Two supports lift an electrical cabinet of about 60 kg off a steel deck. Design one; the other is the same, turned round. Measure inward from its outer face, lengthwise from its middle, and up from the deck.

- Deck: M8 threads, 22 inward, at ±335. The screws have 14 mm heads and are driven from above before the cabinet arrives.
- Cabinet floor: rests at a height of 100, held by M4 screws from above, 34 inward, at ±425. They need at least four turns of thread.
- End covers: M4 screws enter the outer face at ±405, at heights of 20 and 80. The covers' inner faces are 966 apart, with a 2 mm radius in their corners.
- Twenty a year, for indoor use.

Each support carries only about 300 N, so the screws shape it rather than the load. A steel channel 100 x 40 with 4 mm walls has every face they need: its web stands outward for the end covers, the lower flange takes the deck screws and the upper one the cabinet's. The 4 mm wall gives the M4 threads their length, which 2 mm bent sheet would not.

It is sawn to 958 mm, 4 mm short of each cover, and so clears their bent corners. The lower flange has 9 mm holes for M8. Right above them, 16 mm holes in the upper flange let the 14 mm heads and the key through. Six M4 threads, two on top and four in the web, complete it before powder coating.

CAD program (build123d, mm):

```python
"""Plinth channel. x runs up from half its height, 50 over the deck; y inward from its outer face; z lengthwise from its middle."""

from typing import NamedTuple
from build123d import *

DOWN = (Align.CENTER, Align.CENTER, Align.MAX)
PITCH = {3: 0.5, 4: 0.7, 5: 0.8, 6: 1, 8: 1.25, 10: 1.5, 12: 1.75, 16: 2, 22: 1.5}
CORE = {3: 2.5, 4: 3.3, 5: 4.2, 6: 5, 8: 6.8, 10: 8.5, 12: 10.2, 16: 14}
CLEAR = {3: 3.4, 4: 4.5, 5: 5.5, 6: 6.6, 8: 9, 10: 11, 12: 13.5}
CAB_DEPTH = 306
CAB_WIDTH = 970
SHEET_T = 2
PLINTH_H, PLINTH_FLANGE, PLINTH_WALL, PLINTH_WRAP = 100, 40, 4, 95


class Holes(NamedTuple):
    """Like holes. Each place lies in the mouth, its z pointing out of the piece."""
    places: list
    d: float
    depth: float
    thread: float = 0  # tapped length; d is then the thread's size
    sink: float = 0  # countersink, across
    seat: tuple = ()  # counterbore: across, deep
    reamed: bool = False
    through: bool = False
    fine: float = 0  # the pitch, if it isn't the coarse one

    pitch = property(lambda s: s.fine or PITCH[s.d])
    core = property(lambda s: s.d - s.fine if s.fine else CORE[s.d])


def tapped_through(places, d, wall):
    return Holes(places, d, wall + 0.5, wall + 0.5, through=True)


def bore(*patterns, lead=0.3):
    for h in patterns:
        with Locations(*(p * Pos(0, 0, lead) for p in h.places)):
            Cylinder((h.core if h.thread else h.d) / 2, h.depth + lead, align=DOWN, mode=Mode.SUBTRACT)
            if h.thread:
                Cylinder(h.d / 2, h.thread + lead, align=DOWN, mode=Mode.SUBTRACT)
            if h.sink:
                Cone(h.d / 4, h.sink / 2 + lead, h.sink / 2 + lead - h.d / 4, align=DOWN, mode=Mode.SUBTRACT)
            if h.seat:
                Cylinder(h.seat[0] / 2, h.seat[1] + lead, align=DOWN, mode=Mode.SUBTRACT)


def facing(at, out, x=None):
    return Plane(at, x_dir=x, z_dir=out).location


PLINTH_BOLTS = [(x, y) for x in (PLINTH_FLANGE / 2 + SHEET_T + 2, CAB_DEPTH - PLINTH_FLANGE / 2 - SHEET_T - 2) for y in (150, CAB_WIDTH - 150)]
FLOOR_SCREW_IN = 36
FLOOR_SCREWS = [(x, y) for x in (FLOOR_SCREW_IN, CAB_DEPTH - FLOOR_SCREW_IN) for y in (60, CAB_WIDTH - 60)]
PLINTH_L = CAB_WIDTH - 12
PLINTH_HOLES = [Holes([facing((-PLINTH_H / 2, PLINTH_FLANGE / 2 + 2, y - CAB_WIDTH / 2), (-1, 0, 0)) for _, y in PLINTH_BOLTS[:2]], CLEAR[8], PLINTH_WALL + 3),
                Holes([facing((PLINTH_H / 2, PLINTH_FLANGE / 2 + 2, y - CAB_WIDTH / 2), (1, 0, 0)) for _, y in PLINTH_BOLTS[:2]], 16, PLINTH_WALL + 5),
                tapped_through([facing((PLINTH_H / 2, x - SHEET_T, y - CAB_WIDTH / 2), (1, 0, 0)) for x, y in FLOOR_SCREWS[:2]], 4, PLINTH_WALL),
                tapped_through([facing((i * (PLINTH_H / 2 - 20), 0, j * (CAB_WIDTH / 2 - PLINTH_WRAP + 15)), (0, -1, 0)) for i in (-1, 1) for j in (-1, 1)], 4, PLINTH_WALL)]

with BuildPart() as channel:
    with BuildSketch():
        Rectangle(PLINTH_H, PLINTH_FLANGE, align=(Align.CENTER, Align.MIN))
        with Locations((0, PLINTH_WALL)):
            Rectangle(PLINTH_H - 2 * PLINTH_WALL, PLINTH_FLANGE, align=(Align.CENTER, Align.MIN), mode=Mode.SUBTRACT)
    extrude(amount=PLINTH_L / 2, both=True)
    bore(*PLINTH_HOLES)

result = channel.part
```
